An upright shaft runs in a sealed 6208 ball bearing (40 x 80 x 18 mm) in a 25 mm floor plate. The plate is bored straight through at 80 mm, so nothing yet keeps the bearing from dropping out.

- The bearing's top is flush with the plate's top, which leaves 7 mm of bore free below it.
- The part must hold up the outer ring only. The inner ring and the 40 mm shaft turn, while the seal stands still in the outer ring; the part must touch none of the three.
- It carries the shaft with its gears, about 12 kg, and the knocks of travel.
- The plate has three M6 threads on a 96 mm circle, evenly spaced, open from below.
- The bearing must come out downward for service.
- It hangs in the open under the plate, in a dry hall.
- 60 a year.

A flanged ring closes the bore from below. Its spigot is 7 mm high, exactly the free depth, so it meets the bearing as the flange meets the plate. At 79.8 mm it slips into the 80 mm bore, with a 0.5 mm chamfer to lead it in.

The 72 mm bore leaves a rim 3.4 mm wide beneath the outer ring, and keeps seal, inner ring and shaft clear.

The flange is 112 mm across and 6 mm thick, which leaves about 5 mm of metal outside the 6.6 mm screw holes. The load, some 120 N plus knocks, is small for three M6 screws, so mild steel is enough.

Flange, spigot and bore are turned from bar, and the three holes are drilled afterwards. Zinc plating protects it without adding paint to the fitted faces.

The part in build123d (millimetres):

```python
"""Bearing cap."""

import math
from build123d import *

def polar(r, count, first=0, about=(0, 0)):
    return [(about[0] + r * math.cos(a), about[1] + r * math.sin(a)) for a in (math.radians(first + 360 * k / count) for k in range(count))]


SHAFT_BEARING = SHAFT_D, SHAFT_BEARING_D, SHAFT_BEARING_W = 40, 80, 18  # 6208
BEARING_CAP, BEARING_CAP_SCREWS = (112, 6), polar(48, 3, 90)
BOOM_T = 25
CLEAR = {3: 3.4, 4: 4.5, 5: 5.5, 6: 6.6, 8: 9, 10: 11, 12: 13.5, 16: 17.5, 20: 22}
CUT = Mode.SUBTRACT


def outline(*corners, mode=Mode.ADD):
    """A closed outline in the open sketch; a third number rounds that corner."""
    with BuildSketch(mode=Mode.PRIVATE) as shape:
        Polygon(*[c[:2] for c in corners], align=None)
        for x, y, radius in (c for c in corners if len(c) == 3):
            fillet(shape.vertices().sort_by_distance((x, y, 0))[0], radius)
    add(shape.sketch, mode=mode)


def drill(d, depth, *places, mode=CUT):
    """Holes that start at each place and run against its z."""
    with Locations(*places):
        Cylinder(d / 2, depth, align=(Align.CENTER, Align.CENTER, Align.MAX), mode=mode)


def on_top(points, z):
    return [Pos(a, b, z) for a, b in points]


def turned(*profile):
    """A turned piece from its half section, as (radius, z)."""
    with BuildPart() as piece:
        with BuildSketch(Plane.XZ):
            outline(*profile)
        revolve(axis=Axis.Z)
    return piece.part


def bearing_cap_blank():  # its spigot carries the bearing's outer ring
    bore, spigot, rim, high = SHAFT_BEARING_D / 2 - 4, SHAFT_BEARING_D / 2 - 0.1, BEARING_CAP[0] / 2, BOOM_T - SHAFT_BEARING_W
    return turned((bore, -BEARING_CAP[1]), (rim, -BEARING_CAP[1]), (rim, 0), (spigot, 0), (spigot, high - 0.5), (spigot - 0.5, high), (bore, high))


with BuildPart() as cap:
    add(bearing_cap_blank())
    drill(CLEAR[6], BEARING_CAP[1], *on_top(BEARING_CAP_SCREWS, 0))

result = cap.part
```
